This body holds a driven spindle in a lathe turret. Datum: mounting face and spindle axis, z forward, y toward the key. 600 a year.

- Turret: 65 mm bore to z −42, 61 mm beyond −46, sealed by a 56 × 3 O-ring at z −50.5; four M12 screws on x 70, y 73; 5 mm pin at (−18, 40).
- Key: 18 mm wide, underside at y 44, M6 screw at z 5.
- Bearing pair: 62 mm, z 3 to 28.5. Behind it turns a 52 mm nut, to z −7.
- Cover: M68 × 1, 62 mm pilot to z 31, O-ring 62 × 1.5; locked by an M4 side screw at z 33.5.
- Needle bearing 47 × 20 from z −63, with retaining ring; seal 47 × 7 behind.
- Coolant, 20 bar, from (38.5, ±20), O-rings 6 × 1.5. Outlets: 12 mm ball at (38.5, 20, 34.5) on an 8 × 1.5 O-ring, held by an M5 countersunk screw; M6 plug at (0, −41.5) on a 6 × 1.5 O-ring.
- Rating plate with two 2 mm pins, 36 mm apart.
- Loads: 3000 N thrust; 1500 N sideways at z 56.5.

A heavy block on a hollow shank would lose most of a solid blank as chips. At 600 a year I cast it in ductile iron with a cored bore, then machine and grind the seats.

The 19 mm counterbores for the M12 heads span 89 × 92 mm, so the block is 92 × 96 mm. At 37 mm it is deep enough for the bearings and cover. The bearing bores step down from the front, 68, 62, 56, 48 and 47 mm, so they are cut from one side. Only the rear seal's seat is cut from the tail. Undercuts 1.6 mm wide let the grinding wheel run out at the shoulders.

Two 45° drillings join the inlets, and a plugged 4.2 mm cross drilling feeds the second outlet, 3.1 mm from the bearing bore. The key's pocket is only 4 mm deep and its screw hole has a flat bottom. That leaves 2.25 mm to the bearing bore's undercut.

CAD program (CadQuery, mm):

```python
"""Housing."""

from math import cos, radians, sin, tan
import cadquery as cq

BLOCK_W, BLOCK_H, BLOCK_T, BLOCK_CORNER, EDGE = 92, 96, 37, 6, 0.5
SHANK_D, SHANK_Z = 65, -42  # BMT65, h6; ground and left bright
LAND_D, LAND_Z = 61, -56  # the O-ring seals in the station's inner step of this size
CONE_D, CONE_Z, END_D, END_Z = 60, -60, 52, -74
GROOVE_D = 56
GROOVE_W = 4
GROOVE_Z = -50.5
BOLT_X, BOLT_Y, BOLT_HOLE, CBORE_D, CBORE_DEPTH = 70, 73, 13, 19, 15  # BMT65, M12
BOLTS = [(i * BOLT_X / 2, j * BOLT_Y / 2) for i, j in ((1, 1), (-1, 1), (-1, -1), (1, -1))]
KEY_W = 18
POCKET_L, POCKET_R, CBORE_CHAMFER = 17, 4, 0.2
POCKET_DEPTH = 4
KEY_SCREW_Z, KEY_THREAD = 5, 6
KEY_CORE = 5
KEY_TAP_DEPTH = 9
KEY_DRILL_DEPTH = 10.5
DOWEL_AT = (-18, 40)
DOWEL_HOLE = 4.98
DOWEL_DEPTH = 9
DOWEL_DRILL = 4.8
DOWEL_DRILL_DEPTH = 10
PLATE_Z = 18
RIVET_PITCH = 36
RIVET_D = 2
RIVET_DEPTH = 6
MAIN_OD = 62
MAIN_B = 12
SPACER_L = 1.5
SEAT_Z = 3  # the housing's shoulder
SHOULDER_Z = SEAT_Z + 2 * MAIN_B + SPACER_L
TAIL_OD = 47
NEEDLE_B = 20
NEEDLE_Z = -63
NEEDLE_SEAT, NEEDLE_MOUTH_Z, CLIP_Z = TAIL_OD - 0.02, -39, NEEDLE_Z + NEEDLE_B  # N6
CLIP_GROOVE = 48.2
CLIP_GROOVE_W = 1.6
CHAMBER_D, CHAMBER_Z, TUNNEL_D, RIB_D, RIB_Z = 56, -11, 48, 42, -66
UNDERCUT, UNDERCUT_W = 0.5, 1.6  # on the diameter, where a ground seat meets its shoulder
SEAL_B = 7
COVER_D = 68
COVER_RELIEF = 1.6
PILOT_L = 2.5
BORE_LEAD = 0.6
BORE_Z = SHOULDER_Z + PILOT_L
KEEPER_Z = 33.5
KEEPER_D = 4
LEAD_IN, RELIEF_OVER = 1.5, 0.4  # ramps for seals and rings; inside thread reliefs, over the thread
NOZZLE_AT, BALL_Z, BALL_D = (38.5, 20), 34.5, 12
BALL_GLAND_D = 11
BALL_GLAND_Z = BALL_Z - 5
CLAMP_REACH, CLAMP_ANGLE, CLAMP_THREAD = 9.4, -80, 5
CLAMP_SINK, CLAMP_CORE, CLAMP_TAP_DEPTH, CLAMP_DRILL_DEPTH = 7.3, 4.2, 11.5, 14
CLAMP_AT = (NOZZLE_AT[0] + CLAMP_REACH * cos(radians(CLAMP_ANGLE)), NOZZLE_AT[1] + CLAMP_REACH * sin(radians(CLAMP_ANGLE)))
PLUG_AT = (0, -41.5)
PLUG_THREAD = 6
PLUG_TAP_DEPTH = 13
PASSAGE_D = 5
INLET_D = 8.8
INLET_DEPTH = 1.15
INLETS = [NOZZLE_AT, (NOZZLE_AT[0], -NOZZLE_AT[1])]  # either feeds both outlets, and the turret's face shuts the other
CROSS_D = 4.2
CROSS_Z = 15
CROSS_PLUG_D = 5
CROSS_TAP_DEPTH = 9.5
SPOT_FACE_D, SPOT_FACE_DEPTH = 6, 1.8
VEE_APEX = cq.Vector(NOZZLE_AT[0], 0, INLET_DEPTH + NOZZLE_AT[1])
CROSS_SLOPE = (INLETS[1][1] - PLUG_AT[1]) / (INLETS[1][0] - PLUG_AT[0])
CROSS_ENTRY = cq.Vector(BLOCK_W / 2, PLUG_AT[1] + CROSS_SLOPE * (BLOCK_W / 2 - PLUG_AT[0]), CROSS_Z)
CROSS_DRILLINGS = [*[(cq.Vector(*at, INLET_DEPTH), VEE_APEX) for at in INLETS], (CROSS_ENTRY, cq.Vector(*PLUG_AT, CROSS_Z))]


def turned(*outline):
    """A solid of revolution about Z from (diameter, z) corners."""
    return (
        cq.Workplane("XZ")
        .polyline([(d / 2, z) for d, z in outline])
        .close()
        .revolve(360, (0, 0, 0), (0, 1, 0))
    )


def ring(bore, outside, z, length):
    return turned((bore, z), (outside, z), (outside, z + length), (bore, z + length))


def drilled(d, depth):
    """A blind hole down from z = 0, with the drill's point."""
    return turned((0, 0), (d, 0), (d, -depth), (0, -depth - d / 2 / tan(radians(59))))


def drilled_up(d, depth):
    """The same hole, up from z = 0."""
    return drilled(d, depth).rotate((0, 0, 0), (1, 0, 0), 180)


def facing(start, end):
    """The plane at start from which a hole runs down to end."""
    return cq.Plane(origin=start, normal=start - end)


housing = (
    cq.Workplane("XY")
    .box(BLOCK_W, BLOCK_H, BLOCK_T, centered=(True, True, False))
    .edges("|Z")
    .chamfer(BLOCK_CORNER)
    .faces(">Z")
    .edges()
    .chamfer(EDGE)
)
housing = housing.union(
    turned((0, 0), (SHANK_D, 0), (SHANK_D, SHANK_Z), (LAND_D, SHANK_Z - 2 * LEAD_IN), (LAND_D, LAND_Z),
           (CONE_D, CONE_Z), (END_D, END_Z), (0, END_Z))
)
housing = housing.cut(ring(GROOVE_D, SHANK_D, GROOVE_Z - GROOVE_W / 2, GROOVE_W))

# cover thread, bearing seats and seal seat
housing = housing.cut(
    turned((0, BLOCK_T), (COVER_D + 2 * EDGE, BLOCK_T), (COVER_D, BLOCK_T - EDGE), (COVER_D, BORE_Z), (MAIN_OD + BORE_LEAD, BORE_Z),
           (MAIN_OD, BORE_Z - EDGE), (MAIN_OD, SEAT_Z), (CHAMBER_D, SEAT_Z), (CHAMBER_D, CHAMBER_Z),
           (TUNNEL_D, CHAMBER_Z), (TUNNEL_D, NEEDLE_MOUTH_Z + LEAD_IN), (NEEDLE_SEAT, NEEDLE_MOUTH_Z),
           (NEEDLE_SEAT, NEEDLE_Z), (RIB_D, NEEDLE_Z), (RIB_D, RIB_Z), (TAIL_OD, RIB_Z),
           (TAIL_OD, RIB_Z - SEAL_B), (TUNNEL_D, END_Z), (0, END_Z))
)
housing = housing.cut(ring(MAIN_OD, COVER_D + RELIEF_OVER, BORE_Z, COVER_RELIEF))
for d, z in ((SHANK_D - UNDERCUT, -UNDERCUT_W), (MAIN_OD, SEAT_Z), (NEEDLE_SEAT, NEEDLE_Z)):
    housing = housing.cut(ring(d, d + UNDERCUT, z, UNDERCUT_W))
housing = housing.cut(ring(RIB_D, CLIP_GROOVE, CLIP_Z, CLIP_GROOVE_W))

front = cq.Workplane("XY", origin=(0, 0, BLOCK_T))
housing = (
    housing.copyWorkplane(front)
    .pushPoints(BOLTS)
    .cboreHole(BOLT_HOLE, CBORE_D, CBORE_DEPTH)
    .pushPoints(BOLTS)
    .cskHole(CBORE_D, CBORE_D + 2 * CBORE_CHAMFER, 90, CBORE_DEPTH)
    # coolant drillings
    .pushPoints([NOZZLE_AT])
    .hole(PASSAGE_D)
    .cut(drilled(PASSAGE_D, BLOCK_T - CROSS_Z + PASSAGE_D / 2).translate((*PLUG_AT, BLOCK_T)))
    .pushPoints([PLUG_AT])
    .cboreHole(PLUG_THREAD, INLET_D, INLET_DEPTH, PLUG_TAP_DEPTH)
    # the head nips the ball, then seats in the countersink
    .pushPoints([CLAMP_AT])
    .cskHole(CLAMP_THREAD, CLAMP_SINK, 90, CLAMP_TAP_DEPTH)
    .cut(drilled(CLAMP_CORE, CLAMP_DRILL_DEPTH).translate((*CLAMP_AT, BLOCK_T)))
)

ball = cq.Workplane("XY", origin=(*NOZZLE_AT, BALL_Z))
housing = housing.cut(ball.sphere(BALL_D / 2))
housing = housing.cut(ball.circle(BALL_D / 2).extrude(BALL_D))
housing = housing.cut(
    cq.Workplane("XY", origin=(*NOZZLE_AT, BALL_GLAND_Z)).circle(BALL_GLAND_D / 2).extrude(BALL_D)
)
housing = housing.cut(cq.Workplane("XY").pushPoints(INLETS).circle(INLET_D / 2).extrude(INLET_DEPTH))
housing = housing.cut(drilled_up(PASSAGE_D, CROSS_Z + PASSAGE_D / 2).translate((*INLETS[1], 0)))
for start, end in CROSS_DRILLINGS:
    drilling = drilled(CROSS_D, (end - start).Length).val()
    housing = housing.cut(cq.Workplane(obj=drilling.moved(cq.Location(facing(start, end)))))
cross_plug = facing(*CROSS_DRILLINGS[-1])
housing = housing.cut(cq.Workplane(cross_plug).circle(CROSS_PLUG_D / 2).extrude(-CROSS_TAP_DEPTH))
housing = housing.cut(
    cq.Workplane(cross_plug).workplane(offset=-SPOT_FACE_DEPTH).circle(SPOT_FACE_D / 2).extrude(SPOT_FACE_DEPTH + SPOT_FACE_D)
)

housing = housing.cut(cq.Workplane("XY").pushPoints([DOWEL_AT]).circle(DOWEL_HOLE / 2).extrude(DOWEL_DEPTH))
housing = housing.cut(drilled_up(DOWEL_DRILL, DOWEL_DRILL_DEPTH).translate((*DOWEL_AT, 0)))

pocket = (
    cq.Workplane("ZX", origin=(0, BLOCK_H / 2, 0))
    .rect(2 * POCKET_L, KEY_W)
    .extrude(-POCKET_DEPTH)
    .edges("|Y")
    .fillet(POCKET_R)
)
housing = housing.cut(pocket)
housing = housing.edges(
    cq.selectors.BoxSelector((-KEY_W, BLOCK_H / 2 - 0.1, 1), (KEY_W, BLOCK_H / 2 + 0.1, POCKET_L + 1))
).chamfer(EDGE)

# flat-bottomed over the bearing seat
for d, depth in ((KEY_THREAD, KEY_TAP_DEPTH), (KEY_CORE, KEY_DRILL_DEPTH)):
    housing = housing.cut(
        cq.Workplane("ZX", origin=(0, BLOCK_H / 2 - POCKET_DEPTH, KEY_SCREW_Z)).circle(d / 2).extrude(-depth)
    )

rivet_hole = drilled(RIVET_D, RIVET_DEPTH).rotate((0, 0, 0), (0, 1, 0), -90)
for y in (-RIVET_PITCH / 2, RIVET_PITCH / 2):
    housing = housing.cut(rivet_hole.translate((-BLOCK_W / 2, y, PLATE_Z)))

housing = housing.cut(
    cq.Workplane("YZ", origin=(BLOCK_W / 2, 0, KEEPER_Z)).circle(KEEPER_D / 2).extrude(-BLOCK_W / 2)
)

result = housing
```
